- Link between shoulder and elbow of a welding robot; 400 a year.
- Datum: shoulder axis, and the plane of the reducers' output faces. The elbow axis is parallel, 580 mm along the arm.
- Shoulder reducer: 118 mm spigot, nine M10 on 84 mm. Elbow reducer: 94 mm spigot, nine M8 on 66 mm. Both stand on the same side and hold grease.
- Peak moments: 1,030 N m at the shoulder, 540 N m at the elbow. Each kilogram at mid-length costs the shoulder 3 N m.
- Stop pins, facing the reducers: 20 mm, 104 mm along; 16 mm, 497 mm along and 25 mm forward.
- M8 buffers, 15 mm beyond the plane: one faces forward, 49 mm forward and 487 mm along; one faces back, 54 mm back and 540 mm along.
- An 8 mm gauge pin sets the zero of each joint. Its reamed holes open toward the reducers: one right through, 85 mm back and 60 mm past the shoulder axis, away from the elbow; one 24 mm deep, 8 mm back and 496 mm along.
- A 19 mm harness passes from joint to joint, shielded from spatter. A 20 mm weld lead and an 8 mm conduit are clipped outside.

The arm must be stiff, light and hollow, so it is an A356 sand casting with one core, aged to T6.

- **Middle:** a closed box about 91 × 83 mm with walls of about 8 to 11 mm. It resists twist, and hides the harness.
- **Ends:** open grooves 52 mm wide lead the harness into the box, so it can be clipped at both ends.
- **Strength:** even the full 1,030 N m on 40 cm³, less than the least section modulus between the hubs, gives 26 MPa. Stiffness sets the walls.
- **Hubs:** both are faced and bored from one side in one set-up, which keeps the axes parallel. A 3 mm recess centres each spigot. Floors of 18 and 15 mm lie under the screw heads, with an O-ring recess and an M10 grease drain in the centre.
- **Stops:** the pins are pressed into reamed bosses, and the buffers screw into bosses on the flanks.

The model, in CadQuery:

```python
"""Lower arm. The origin is on the shoulder axis, 75 mm from the plane of the output faces, on the reducers' side.
x points back, y away from the reducers, and z along the arm to the elbow."""

import math
import cadquery as cq

PITCH = {5: 0.8, 6: 1, 8: 1.25, 10: 1.5}
CLEARANCE = {8: 9, 10: 11}
STOCK, REAM_STOCK, DRAFT, LEAD_IN = 3, 0.2, 2, 0.5
O_CORD = 1.5
O_DEEP = 1.2
ARM_LENGTH = 580
ZERO_PIN = 8
SHOULDER_GEAR = (118, 84, 10)  # output diameter, its screws' pitch circle and thread
ELBOW_GEAR = (94, 66, 8)
BUFFER_STUD = 10
MAIN_STOP = (20, 27)  # a pressed pin: its diameter and its depth in the casting
ELBOW_STOP = (16, 26)
HUB_O_RING = 40
DRAIN_M = 10
MAIN_CLIP, WELD_CLIP, DECK_CLIP = 17, 17, 12.5  # from the middle of a P-clip to its screw
ARM_FACE = 72
OUTPUT_FACE = 75
SHOULDER_STOP_R = 104
SHOULDER_ZERO = 125
ARM_PARTING = 90


def far(x, y, z):
    """A place that faces away from the reducers."""
    return cq.Location(cq.Plane((x, y, z), (-1, 0, 0), (0, 1, 0)))


def near(x, y, z):
    """A place that faces the reducers."""
    return cq.Location(cq.Plane((x, y, z), (1, 0, 0), (0, -1, 0)))


# rows (z, x0, x1, y0, y1, fullness, parting)
ARM_ROWS = [(s, -w, w, y0, y1, n, ARM_PARTING) for s, w, y0, y1, n in [
    (-80, 80, 76, 106, 6), (45, 72, 76, 108, 6), (110, 55, 75, 124, 5.5), (185, 47, 72, 149, 5.5), (240, 46, 69, 152, 5.5),
    (360, 45, 69, 152, 5.5), (415, 45, 71, 149, 5.5), (490, 46, 74, 122, 5.5), (545, 53, 76, 105, 6), (636, 56, 76, 103, 6)]]
ARM_ROOM = [(s, -w, w, y0, y1, 5, ARM_PARTING + 10)
            for s, w, y0, y1 in [(162, 39, 83, 133), (195, 38, 81, 139), (240, 37, 78, 141), (360, 36, 78, 141), (405, 36, 80, 139),
                                 (434, 36, 82, 134)]]
ARM_GROOVES, GROOVE_W, GROOVE_FLOOR = [(62, 185), (411, 535)], 52, 107  # they lead the harness into the closed box between them
ARM_HUBS = [(0, SHOULDER_GEAR, 72, 18), (ARM_LENGTH, ELBOW_GEAR, 53, 15)]  # place along the arm, reducer, radius, floor
ARM_CLIPS = [far(7, GROOVE_FLOOR - 2, s) for s in (140, 456)]
ARM_LAND = 149
ARM_CONDUIT_CLIP = far(7, ARM_LAND, 300)
ARM_WELD_CLIP = far(-18, ARM_LAND, 230) * cq.Location((0, 0, 0), (0, 0, 1), 172)
ARM_STOPS = [(near(0, ARM_FACE, SHOULDER_STOP_R), MAIN_STOP), (near(-25, ARM_FACE, 497), ELBOW_STOP)]
ZERO_TURN = cq.Location((0, 0, 0), (0, 1, 0), SHOULDER_ZERO)
ARM_ZEROS = [ZERO_TURN * near(0, ARM_FACE, SHOULDER_STOP_R), near(8, ARM_FACE, 496)]
ARM_PADS = [cq.Location(cq.Plane((-49, ARM_PARTING, 487), (0, -1, 0), (-1, 0, 0))),
            cq.Location(cq.Plane((54, ARM_PARTING, 540), (0, 1, 0), (1, 0, 0)))]
ARM_DRAINS = [(-16, 84), (16, 84), (-14, 516)]  # they also take the fixture's screws
ARM_PLUG = near(8, ARM_FACE - 2, 450)


def section(z, x0, x1, y0, y1, n, mid, slope):
    """The outline across Z at z: x0 to x1 wide at mid, y0 to y1 high. n: 2 an ellipse, 3 full, 6 nearly square. Both halves lean in from mid by slope, the draft."""
    x, half, edges = (x0 + x1) / 2, (x1 - x0) / 2, []
    for high in (y1 - mid, y0 - mid):
        lean = min(slope * abs(high), 0.6 * half)
        fine = []
        for k in range(401):
            t = k * math.pi / 400
            rise = abs(math.sin(t)) ** (2 / n) if 0 < k < 400 else 0
            wide = math.copysign(abs(math.cos(t)) ** (2 / n), math.cos(t))
            fine.append(cq.Vector(x + (half - lean * rise) * wide, mid + high * rise, z))
        run = [0]
        for a, b in zip(fine, fine[1:]):
            run.append(run[-1] + (b - a).Length)
        points = [fine[0]]
        for k in range(1, 12):
            s = run[-1] * k / 12
            i = max(j for j, length in enumerate(run) if length <= s)
            points.append(fine[i] + (fine[i + 1] - fine[i]) * ((s - run[i]) / (run[i + 1] - run[i])))
        points.append(fine[-1])
        ways = [cq.Vector(-lean, way * high, 0).normalized() * (run[-1] / 12) for way in (1, -1)]
        edges.append(cq.Edge.makeSpline(points, tangents=ways, parameters=list(range(13)), scale=False))
    return cq.Wire.assembleEdges(edges)


def rounded(row, depth, flat):
    """Rows that close an end over depth: a barrel which narrows at its tip, for draft, or flat with an edge of that radius."""
    z, x0, x1, y0, y1, n, mid = row
    x, out = (x0 + x1) / 2, []
    for f in (0.12, 0.2, 0.3, 0.4, 0.5, 0.6, 0.7, 0.8, 0.87, 0.93, 0.97, 0.99, 1):
        fx, fy = (1, 1) if flat else (f, 1 - (1 - f) ** 4 * 1.3)
        edge = abs(depth) * (1 - f) if flat else 0
        out.append((z + depth * (1 - math.sqrt(1 - f * f)), x + (x0 - x) * fx + edge, x + (x1 - x) * fx - edge,
                    mid + (y0 - mid) * fy + edge, mid + (y1 - mid) * fy - edge, n, mid))
    return out


def even(rows):
    """Rows at even steps, on curves that pass through the given ones and never overshoot them: a loft through uneven sections bulges."""
    steps = [math.hypot(b[0] - a[0], max(abs(v - u) for u, v in zip(a[1:5], b[1:5]))) for a, b in zip(rows, rows[1:])]
    rates = [[(v - u) / h for u, v in zip(a, b)] for a, b, h in zip(rows, rows[1:], steps)]
    slopes = [rates[0], *([2 * p * q / (p + q) if p * q > 0 else 0 for p, q in zip(a, b)] for a, b in zip(rates, rates[1:])), rates[-1]]
    out, count = [], min(max(round(sum(steps) / 15), 20), 40)
    for i in range(count):
        s, k = i * sum(steps) / (count - 1), 0
        while k < len(steps) - 1 and s > steps[k]:
            s, k = s - steps[k], k + 1
        t, h = s / steps[k], steps[k]
        out.append([(1 + 2 * t) * (1 - t) ** 2 * a + t * (1 - t) ** 2 * h * p + t * t * (3 - 2 * t) * b + t * t * (t - 1) * h * q
                    for a, b, p, q in zip(rows[k], rows[k + 1], slopes[k], slopes[k + 1])])
    return out


def body(rows, start, end, flat=False, draft=1.5):
    """A smooth solid along Z through rows (z, x0, x1, y0, y1, n, mid), its ends closed over the depths start and end."""
    rows = even(rounded(rows[0], start, flat) + rows[1:-1] + rounded(rows[-1], -end, flat)[::-1])
    wires = []
    for k, r in enumerate(rows):
        a, b = rows[max(k - 1, 0)], rows[min(k + 1, len(rows) - 1)]
        steep = min(math.hypot(1, max(abs(b[1] - a[1]), abs(b[2] - a[2])) / (b[0] - a[0])), 4)
        wires.append(section(*r, math.tan(math.radians(draft)) * steep))
    return cq.Workplane(obj=cq.Solid.makeLoft(wires))


def disc(r):
    return cq.Workplane("XY").circle(r)


def ear():
    """The outline round the shoulder's gauge pin, from a circle in the hub to a smaller one round the pin."""
    y, r, tip_y, tip_r = 80, 18, SHOULDER_STOP_R, 11
    s = (r - tip_r) / (tip_y - y)
    c = math.sqrt(1 - s * s)
    return (cq.Workplane("XY")
            .moveTo(r * c, y + r * s)
            .lineTo(tip_r * c, tip_y + tip_r * s)
            .threePointArc((0, tip_y + tip_r), (-tip_r * c, tip_y + tip_r * s))
            .lineTo(-r * c, y + r * s)
            .threePointArc((0, y - r), (r * c, y + r * s))
            .close())


def pad(place, outline, height, edge, draft=DRAFT):
    """A drafted boss on place, with its top edge rounded."""
    return outline.extrude(height, taper=draft).faces(">Z").edges().fillet(edge).val().moved(place)


def oblong(place, w, h, r, height):
    return cq.Workplane("XY").rect(w, h).extrude(height).edges("|Z").fillet(r).val().moved(place)


def spun(place, points):
    """A solid of revolution about the z of place through points (radius, z)."""
    return cq.Workplane("XZ").polyline(points).close().revolve(360, (0, 0, 0), (0, 1, 0)).val().moved(place)


def seat(place, d, height, lead_in=0):
    """A round machined face or bore."""
    r = d / 2
    mouth = [(r, height - lead_in), (r + lead_in, height)] if lead_in else [(r, height)]
    return spun(place, [(0, 0), (r, 0), *mouth, (0, height)])


def drill(place, d, depth):
    return spun(place, [(0, 0.5), (d / 2, 0.5), (d / 2, -depth), (0, -depth)])


def tap(place, m, depth):
    # the core hole runs on under the thread
    r, core, end = m / 2, m / 2 - PITCH[m] / 2, -depth - 2 * PITCH[m]
    return spun(place, [(0, 0.5), (r, 0.5), (r, -depth), (core, -depth), (core, end), (0, end)])


def ream(place, d, depth):
    # and the drilled hole under the reamed one
    r, core = d / 2, d / 2 - REAM_STOCK / 2
    return spun(place, [(0, 0.5), (r, 0.5), (r, -depth), (core, -depth), (core, -depth - 1), (0, -depth - 1)])


def lower_arm_skin():
    arm = body(ARM_ROWS, ARM_ROWS[0][2], ARM_ROWS[-1][2])
    rise = ARM_PARTING - 2 - ARM_FACE
    for s, (_, out_pcd, _), r, floor in ARM_HUBS:
        arm = arm.union(pad(near(0, ARM_PARTING - 2, s), disc(r), rise + STOCK, 1))
        arm = arm.cut(pad(near(0, 120, s), disc(out_pcd / 2 + 14), 118 - OUTPUT_FACE - floor, 2, 4))
    for place, (d, _) in ARM_STOPS:
        arm = arm.union(pad(place * cq.Location((0, 0, -rise)), disc(d / 2 + 7), rise + 2, 1, 5))
    for half, height in ((far, 6), (near, 14)):  # the ear for the shoulder's gauge pin
        arm = arm.union(pad(ZERO_TURN * half(0, ARM_PARTING, 0), ear(), height, 2))
    arm = arm.union(pad(ARM_PLUG * cq.Location((0, 0, -8)), disc(10), 10, 1, 10))
    for place in ARM_PADS:
        arm = arm.union(pad(place * cq.Location((0, 0, -10)), disc(13), 10, 1, 0))
    return arm


def lower_arm_room():
    room = body(ARM_ROOM, 8, 8, flat=True)
    for start, end in ARM_GROOVES:
        room = room.union(oblong(far(0, GROOVE_FLOOR, (start + end) / 2), GROOVE_W, end - start, 20, 48))
    return room


def hub_features(s, gear, r, floor):
    out, out_pcd, out_m = gear
    drain = far(0, OUTPUT_FACE + floor, s)
    turns = [2 * math.pi * k / 9 for k in range(9)]
    spots = [(out_pcd / 2 * math.cos(a), out_pcd / 2 * math.sin(a), 0) for a in turns]
    return [seat(near(0, ARM_FACE, s), 2 * r + 4, 5),
            seat(near(0, OUTPUT_FACE, s), out, OUTPUT_FACE - ARM_FACE, LEAD_IN),
            seat(near(0, OUTPUT_FACE + O_DEEP, s), HUB_O_RING + 2 * O_CORD, O_DEEP),
            seat(drain, out_pcd + 20, 4),
            *(drill(drain * cq.Location(spot), CLEARANCE[out_m], floor + 0.5) for spot in spots),
            tap(drain, DRAIN_M, floor - O_DEEP)]


def lower_arm_features():
    features = [drill(far(0, GROOVE_FLOOR, 0) * cq.Location((x, y, 0)), 8, 36) for x, y in ARM_DRAINS]
    for hub in ARM_HUBS:
        features += hub_features(*hub)
    for place, (d, depth) in ARM_STOPS:
        features += [seat(place, d + 14, 6), ream(place, d, depth + 1)]
    features += [seat(ARM_PLUG, 24, 4), tap(ARM_PLUG, 6, 10)]
    features += [ream(place, ZERO_PIN, 26) for place in ARM_ZEROS]
    for clip, screw in ((ARM_CONDUIT_CLIP, DECK_CLIP), (ARM_WELD_CLIP, WELD_CLIP)):
        features += [seat(clip * cq.Location((6, 0, 0)), 36, 5), tap(clip * cq.Location((screw, 0, 0)), 5, 10)]
    for clip in ARM_CLIPS:
        features += [oblong(clip * cq.Location((7, 0, 0)), GROOVE_W - 8, 24, 7, 4),
                     tap(clip * cq.Location((MAIN_CLIP, 0, 0)), 6, 12)]
    features += [tap(place, 8, BUFFER_STUD + 3) for place in ARM_PADS]
    return features


def make_lower_arm():
    arm = lower_arm_skin().cut(lower_arm_room())
    for feature in lower_arm_features():
        arm = arm.cut(feature)
    return arm


result = make_lower_arm()
```
